A small delivery van has independent front wheels. This arm joins the foot of each wheel carrier to the frame and carries the spring leg. Sizes are from the pivot axis, outward and upward.

- Pivot: a bushed steel tube, 32 mm across and 200 mm long, lying along the van at (0, 0).
- Ball joint: ball centre at (265, −30). Its flange faces up, 12 mm below the ball centre. A 42 mm cup rises through it, with two M10 threads 35 mm either side along the arm.
- Spring leg: M12 bolt at (170, −5), through a foot 81.6 mm wide. The leg rises from there, leaning slightly inward.
- Brake disc: inner face 324 mm out.
- Swing: 11° up, 4.3° down.
- Loads: 12.5 kN upward at the ball over potholes; about 8 kN rearward in hard braking.
- Road salt and stones.
- 600 a year, for left and right.

The spring leg pushes down between pivot and ball, so the arm is a beam with its worst moment at the leg's bolt: 12.5 kN × 95 mm = 1.2 kNm.

I fold it from 6 mm S355 into a channel, open at the top. Laser and brake need no tool of their own at 600 a year. The channel is 94 mm wide outside, which leaves 0.2 mm each side of the leg's foot. At the bolt its sides stand about 60 mm high, and the stress there is some 135 MPa. Beyond it they drop to 28 mm, as the moment falls.

The pivot tube passes through both sides in 32.3 mm holes and is welded there. The wide root resists braking. The web lies on the ball joint's flange, with a 42.5 mm hole for the cup and two 10.5 mm holes for its bolts. A tongue carries the outer bolt and ends 11 mm short of the disc.

The arm is symmetrical, so one part fits both sides.

CAD program (FreeCAD, mm):

```python
"""Lower wishbone."""

import math
import FreeCAD as App
import Part
from FreeCAD import Vector

LOWER_PIVOT = (150, 205)
LOWER_BALL = (415, 175)
STRUT_FOOT = (320, 200)
BOLT_HOLE = 12.5
PIVOT_TUBE_D = 32
ARM_W = 94
ARM_T = 6
BALL_JOINT = (30, 42, 9, 18, 14)
BALL_FLANGE = -12
BALL_BOLT = 35


def joined(arcs):
    """The face inside a round of corners (one point) and arcs (three points), with straight lines between them."""
    edges = []
    for arc, after in zip(arcs, arcs[1:] + arcs[:1]):
        if len(arc) == 3:
            edges.append(Part.Arc(*arc).toShape())
        if (after[0] - arc[-1]).Length > 1e-6:
            edges.append(Part.LineSegment(arc[-1], after[0]).toShape())
    return Part.Face(Part.Wire(edges))


def across(axis, at, u, v):
    """The point (u, v) on the plane across an axis: (y, z) for x, (x, z) for y, (x, y) for z."""
    return {"x": Vector(at, u, v), "y": Vector(u, at, v), "z": Vector(u, v, at)}[axis]


def outline(axis, at, *corners):
    """A face across an axis through corners (u, v); a third number is that corner's radius."""
    points, arcs = [across(axis, at, c[0], c[1]) for c in corners], []
    for k, (corner, p) in enumerate(zip(corners, points)):
        if len(corner) < 3:
            arcs.append([p])
            continue
        a = (points[k - 1] - p).normalize()
        b = (points[(k + 1) % len(points)] - p).normalize()
        half = a.getAngle(b) / 2
        reach = corner[2] / math.tan(half)
        middle = (a + b).normalize() * (corner[2] / math.sin(half) - corner[2])
        arcs.append([p + a * reach, p + middle, p + b * reach])
    return joined(arcs)


def slab(axis, a, b, *corners):
    """Extrudes an outline along an axis from a to b."""
    return outline(axis, a, *corners).extrude(across(axis, b - a, 0, 0))


def rod(d, axis, a, b, x=0, y=0):
    return Part.makeCylinder(d / 2, b - a, across(axis, a, x, y), across(axis, 1, 0, 0))


def local(point, origin):
    return point[0] - origin[0], point[1] - origin[1]


ARM_BALL = local(LOWER_BALL, LOWER_PIVOT)
ARM_EYE = local(STRUT_FOOT, LOWER_PIVOT)
ARM_WEB = ARM_BALL[1] + BALL_FLANGE

end, tip = ARM_BALL[0] + 25, ARM_BALL[0] + BALL_BOLT + 13
outer, inner, r = ARM_W / 2, ARM_W / 2 - ARM_T, 10

channel = slab(
    "y", -30, end,
    (-outer, 40), (-outer, ARM_WEB, r + ARM_T), (outer, ARM_WEB, r + ARM_T), (outer, 40),
    (inner, 40), (inner, ARM_WEB + ARM_T, r), (-inner, ARM_WEB + ARM_T, r), (-inner, 40),
)
side = slab(
    "x", -60, 60,
    (-30, ARM_WEB), (end, ARM_WEB), (end, ARM_WEB + 28),
    (end - 50, ARM_WEB + 28, 30), (ARM_EYE[0] + 10, 20, 30), (-30, 32, 28),
)
tongue = slab("z", ARM_WEB, ARM_WEB + ARM_T, (-30, end), (30, end), (14, tip, 10), (-14, tip, 10))
arm = channel.common(side).fuse(tongue).removeSplitter()

holes = [
    rod(PIVOT_TUBE_D + 0.3, "x", -60, 60),
    rod(BOLT_HOLE, "x", -60, 60, *ARM_EYE),
    rod(BALL_JOINT[1] + 0.5, "z", -60, 0, 0, ARM_BALL[0]),
]
holes += [rod(10.5, "z", -60, 0, 0, ARM_BALL[0] + s * BALL_BOLT) for s in (-1, 1)]
for hole in holes:
    arm = arm.cut(hole)

result = arm.removeSplitter()
Part.show(result)
```
